A chain tilts the wrist of a heavy manipulator. I need the piece that takes the chain's torque into the wrist and is also its pivot on that side.

Measured outward from the wrist's side face:
- Inward of 0 the wrist has a hexagon hole, 48 mm across flats, through a wall 30 mm thick. An M8 set screw in this wall, 15 mm inward of 0, presses on a flat and keeps the piece from sliding out.
- From 0.15 to 10 lies a plain bush of 55 mm bore, fixed in the forearm.
- The chain's middle is at 29.5. It is an 80H roller chain: 25.4 mm pitch, 15.88 mm rollers, plates 24.1 mm high. The drive ratio needs nine teeth.
- The forearm's cover begins at 52.

The piece is put in from outside, through the bush. The torque is 735 N·m when lifting, and a limiter slips at 850, when the chain pulls 23 kN. The space is closed and greased. Three a year.

One solid piece carries hexagon, journal and teeth, so no key or weld has to pass 850 N·m. It is turned from 42CrMo4; hexagon and teeth are then milled.

The journal is 54.94 mm in the 55 mm bush. The hexagon is 47.96 mm across flats and 28 long. Its corners are cut off by the journal's diameter, so the piece slides through the bush into the wrist.

Outside the bush a neck of 43 mm leads to the teeth. The plates reach in to 74.3 − 24.1 = 50.2 mm at the pins, but midway between pins a plate with straight edges reaches in to 25.4 / tan 20° − 24.1 = 45.7 mm. It would strike a neck of 49 mm by 1.7 mm and keep the rollers off their seats; it clears the neck of 43 mm by 1.3 mm. The toothed rim is 80 mm across and 14.5 wide.

The chain pulls 19.3 mm beyond the journal's end. With a 20 mm bore the neck of 43 mm has a section modulus of 7,440 mm³: 23,000 × 19.3 / 7,440 = 60 MPa in bending, and about 57 MPa of shear from the torque. 42CrMo4 bears both easily. One tooth gap is in line with a flat.

The part in build123d (millimetres):

```python
"""Wrist sprocket. z points outward and is measured from the arm's middle; the wrist's side face, the brief's 0, lies at z = 58."""

import math
from collections import namedtuple
from build123d import *

def polar(radius, angle, centre=(0, 0)):
    return (centre[0] + radius * math.cos(math.radians(angle)), centre[1] + radius * math.sin(math.radians(angle)))


def ring(pcd, count, start=45, centre=(0, 0)):
    return [polar(pcd / 2, start + k * 360 / count, centre) for k in range(count)]


LEAD = 0.5
Chain = namedtuple("Chain", "pitch roller plate width rows tooth teeth tip neck")
ARM_CHAIN = Chain(25.4, 15.88, 24.1, 36.6, (0,), 14.5, 9, 80, 43)  # 80H; the neck stays inside the plates, which reach in to 45.7 midway between pins
FORE_X = (64, 110)
FORE_FLOOR = 4
FORE_CHAIN = 87.5
COLLAR_D = 62
SHAFT_BORE = 20
SLEEVE_D = 55
SLEEVE_HEX = 48
WRIST_X = 58
WRIST_POCKET = (28, -116, 66)


def polygon(*corners):
    """A face through (x, y) corners; a third number rounds the corner, or chamfers it if negative."""
    turns = []
    for before, corner, after in zip(corners[-1:] + corners[:-1], corners, corners[1:] + corners[:1]):
        p, size = Vector(corner[:2]), corner[2] if len(corner) > 2 else 0
        a, b = (Vector(before[:2]) - p).normalized(), (Vector(after[:2]) - p).normalized()
        half = math.radians(a.get_angle(b)) / 2
        run = size / math.tan(half) if size > 0 else -size
        turns.append((p + a * run, p + (a + b).normalized() * (size / math.sin(half) - size) if size > 0 else None, p + b * run))
    edges = []
    for (start, middle, end), following in zip(turns, turns[1:] + turns[:1]):
        if (end - start).length > 1e-6:
            edges.append(Edge.make_line(start, end) if middle is None else Edge.make_three_point_arc(start, middle, end))
        if (following[0] - end).length > 1e-6:
            edges.append(Edge.make_line(end, following[0]))
    face = Face(Wire(edges))
    return face if face.normal_at().Z > 0 else -face


def frame(x0, x1, y0, y1, radius=0):
    return polygon((x0, y0, radius), (x1, y0, radius), (x1, y1, radius), (x0, y1, radius))


def section(*corners):
    """The half section of a turned piece through (diameter, z) corners. Square outside corners get the lead-in chamfer, unless a third number says otherwise."""
    points = [(c[0] / 2, c[1]) for c in corners]
    sense = sum(p[0] * q[1] - p[1] * q[0] for p, q in zip(points, points[1:] + points[:1]))
    out = []
    for o, p, q, corner in zip(points[-1:] + points[:-1], points, points[1:] + points[:1], corners):
        a, b = Vector(p) - Vector(o), Vector(q) - Vector(p)
        lead = p[0] > 0 and a.cross(b).Z * sense > 0 and abs(a.dot(b)) < 1e-6 and min(a.length, b.length) >= 3 * LEAD
        out.append((*p, corner[2] if len(corner) > 2 else -LEAD * lead))
    return Plane.XZ * polygon(*out)


def slab(face, start, end, plane=Plane.XY, mode=Mode.ADD):
    """Extrudes a face between two heights over a plane."""
    extrude(plane.offset(start) * face, end - start, dir=plane.z_dir, mode=mode)


def hexagon(across, turn=0):
    return polygon(*ring(across / math.cos(math.pi / 6), 6, 30 + turn))


def flats(across, start, end, turn=0):
    """Mills a hexagon on a shaft along z."""
    slab(Face(frame(-across, across, -across, across).outer_wire(), [hexagon(across, turn).outer_wire()]), start, end, mode=Mode.SUBTRACT)


def pitch_radius(chain):
    return chain.pitch / 2 / math.sin(math.pi / chain.teeth)


def sprocket_rows(chain, middle):
    """The (diameter, z) corners of a sprocket's blank, going up."""
    faces = [(middle + row - chain.tooth / 2, middle + row + chain.tooth / 2) for row in chain.rows]
    return [corner for low, high in faces for corner in ((chain.neck, low), (chain.tip, low, 0), (chain.tip, high, 0), (chain.neck, high))]


def sprocket_teeth(chain, middle):
    """Cuts the roller gaps, one toward +y."""
    radius, flank, half = chain.roller / 2 + 0.1, 28, chain.rows[-1] + chain.tooth / 2
    point = pitch_radius(chain) - radius / math.sin(math.radians(flank))
    reach = chain.tip / 2 + 0.5 - point
    with BuildSketch(Plane.XY.offset(middle - half)) as gaps:
        with PolarLocations(0, chain.teeth, 90):
            add(polygon((point, 0, radius), (point + reach, -reach * math.tan(math.radians(flank))), (point + reach, reach * math.tan(math.radians(flank)))))
    extrude(gaps.sketch, 2 * half, mode=Mode.SUBTRACT)


chained = True

start, end, journal, rows = WRIST_POCKET[0] + 2, FORE_X[0] + FORE_FLOOR + 0.2, SLEEVE_D - 0.06, sprocket_rows(ARM_CHAIN, FORE_CHAIN)
top = [(ARM_CHAIN.neck, end), *rows[:-1], (SHAFT_BORE, rows[-1][1])] if chained else [(COLLAR_D, end), (COLLAR_D, end + 4), (SHAFT_BORE, end + 4)]
with BuildPart() as stub:
    revolve(section((SHAFT_BORE, start), (journal, start), (journal, end), *top), Axis.Z)
    flats(SLEEVE_HEX - 0.04, WRIST_POCKET[0], WRIST_X, 30)
    if chained:
        sprocket_teeth(ARM_CHAIN, FORE_CHAIN)

result = stub.part
```
